Where the cable bundle of a welding robot enters the cast lower arm, the arm has an opening 104 mm wide with round ends, whose centres lie 94 mm apart along the arm, and this piece closes it and carries the bundle's entry. With the opening's middle as datum, and positive toward the robot's elbow, the arm's M6 threads are at (±63, ±47) and (0, 110); a 90° conduit elbow for a 52 mm sleeve, held by four M5 screws on a 70 × 64 mm rectangle, is centred at −29, with its bore at −23, and an M16 × 1.5 pressure vent sits at 51. A clamp on the arm keeps the shoulder's pull on the sleeve off the conduit, spatter and water drip on the outside, and 300 are wanted each year.

A flat steel plate does both jobs. S235 at 5 mm is thick enough to be tapped directly: M5 finds six turns and the vent's M16 × 1.5 just over three, so no nuts are needed inside the arm, where nobody could hold them.

The outline repeats the opening with 20 mm more all round, 144 × 238 mm with round ends. That gives the five M6 screws a rim to press on, with their holes 9 mm from the edge. A 60 mm hole passes the bundle and stays wider than the conduit's bore, so the lines don't rub on a cut edge.

Outline, large hole and screw holes are laser cut, and the threads are tapped in a jig. The plate is painted on the finished piece. It has no folds, since the arm's face is milled flat.

CAD program (FreeCAD, mm):

```python
"""Arm lid. It lies on the arm's face, z = 0. y = 0 is at the shoulder's axis and -y leads to the elbow; the opening's middle is at y = -345."""

import FreeCAD as App
import Part
from FreeCAD import Vector

CLEAR = {2.5: 2.9, 3: 3.4, 4: 4.5, 5: 5.5, 6: 6.6, 8: 9, 10: 11, 12: 13.5, 16: 17.5}


def grid(width, height, x=0, y=0):
    return [(x + i * width / 2, y + j * height / 2) for i in (-1, 1) for j in (-1, 1)]


def holes(spots, d, depth):
    """Cutters for like holes, down from the lid's top."""
    return [Part.makeCylinder(d / 2, depth, Vector(x, y, LID_T), Vector(0, 0, -1)) for x, y in spots]


LID_W, LID_FROM, LID_TO, LID_T = 144, 298, 392, 5
LID_SPOTS = [(side * (LID_W / 2 - 9), -z) for side in (-1, 1) for z in (LID_FROM, LID_TO)] + [(0, -LID_TO - LID_W / 2 + 9)]
SLEEVE = 52
ELBOW_AT, AIR_AT = 322, 396
ELBOW_SPOTS = grid(70, 64, 0, -ELBOW_AT + 6)


def lid_holes():
    return (holes(LID_SPOTS, CLEAR[6], LID_T + 1) + holes([(0, -ELBOW_AT + 2)], SLEEVE + 8, LID_T + 1)
            + holes(ELBOW_SPOTS, 5, LID_T + 2) + holes([(0, -AIR_AT)], 16, LID_T + 3))


r = LID_W / 2
upper_left, upper_right = Vector(-r, -LID_FROM, 0), Vector(r, -LID_FROM, 0)
lower_left, lower_right = Vector(-r, -LID_TO, 0), Vector(r, -LID_TO, 0)
slot = Part.Wire([
    Part.LineSegment(lower_right, upper_right).toShape(),
    Part.Arc(upper_right, Vector(0, -LID_FROM + r, 0), upper_left).toShape(),
    Part.LineSegment(upper_left, lower_left).toShape(),
    Part.Arc(lower_left, Vector(0, -LID_TO - r, 0), lower_right).toShape(),
])
lid = Part.Face(slot).extrude(Vector(0, 0, LID_T))
lid = lid.cut(lid_holes())

result = lid
Part.show(result)
```
